- Holds the rear bearing of a breaker's cam shaft. The bearing also stops the shaft from swinging back.
- Datum: the shaft's axis and the inner face of a 4 mm frame plate.
- Bearing: 20 × 47 × 14 mm, inner ring 29 mm outside. It lies from 9 mm before the datum face to 5 mm behind.
- The plate has a 55 mm hole, and three M4 threads at 32 mm radius, the first straight up. Screws go in from the front.
- A crank turns 7.5 mm behind the datum face.
- From the front, a lever's 10 mm pin swings to 29.9 mm left, 15 mm above the axis, ending 9 mm before the datum face.
- Radial load up to 5.1 kN (cam 4.2 × 49 / 83, spring 1.74 × 125 / 83); torque 26 N m.
- 600 a year, −40 to +40 °C.

A 4 mm plate is too thin to hold a 14 mm bearing, so a turned C45 housing supports the ring over its full width: 5,100 / (47 × 14) = 7.8 MPa. The spigot is turned first and held in a collet while the seat is bored, which keeps the two concentric.

The seat is 0.02 mm under 47 mm, for a press fit. Behind the ring a 2 mm lip with a 41 mm bore clears the inner ring. It ends 7 mm behind the datum face, 0.5 mm from the crank.

The spigot fits the plate's hole with 0.05 mm of play and carries the radial load. Three screws through a 73 mm flange hold the torque, 26 / (3 × 0.032) = 270 N each.

Only a 55 mm nose goes past the 7 mm flange to the bearing's front. That leaves 2 mm between the flange and the end of the lever's pin.

The part in FreeCAD (millimetres):

```python
"""Backstop housing. Its sprag bearing keeps the cam shaft from swinging back.

z = 0 is the bearing's front, 9 mm before the plate's inner face; z points to the rear, and y down.
"""

import math
import FreeCAD as App
import Part
from FreeCAD import Vector


def polar(radius, angle):
    return (radius * math.cos(math.radians(angle)), radius * math.sin(math.radians(angle)))


RUN = 0.05
PRESS = 0.02
EDGE = 0.5
HOUSING_FLANGE = 7
BACKSTOP_D, BACKSTOP_W, BACKSTOP_SEAT_D, BACKSTOP_FLANGE_D, BACKSTOP_NOSE = 47, 14, 55, 73, 2  # CSK20
BACKSTOP_SCREWS = [polar(32, 90 + 120 * k) for k in range(3)]

bore = (BACKSTOP_D - 6) / 2
pocket = (BACKSTOP_D - PRESS) / 2
nose = BACKSTOP_SEAT_D / 2
flange = BACKSTOP_FLANGE_D / 2
spigot = (BACKSTOP_SEAT_D - RUN) / 2
flange_top = BACKSTOP_NOSE + HOUSING_FLANGE
top = BACKSTOP_W + 2

# Half of a round piece, as (radius, z); both ends are chamfered.
section = [
    (pocket, 0),
    (nose - EDGE, 0),
    (nose, EDGE),
    (nose, BACKSTOP_NOSE),
    (flange, BACKSTOP_NOSE),
    (flange, flange_top),
    (spigot, flange_top),
    (spigot, top - EDGE),
    (spigot - EDGE, top),
    (bore, top),
    (bore, BACKSTOP_W),
    (pocket, BACKSTOP_W),
]
wire = Part.makePolygon([Vector(r, 0, z) for r, z in section + section[:1]])
housing = Part.Face(wire).revolve(Vector(0, 0, 0), Vector(0, 0, 1), 360)

screws = [Part.makeCylinder(4.5 / 2, top + 2, Vector(x, -z, -1)) for x, z in BACKSTOP_SCREWS]
housing = housing.cut(screws)

result = housing
Part.show(result)
```
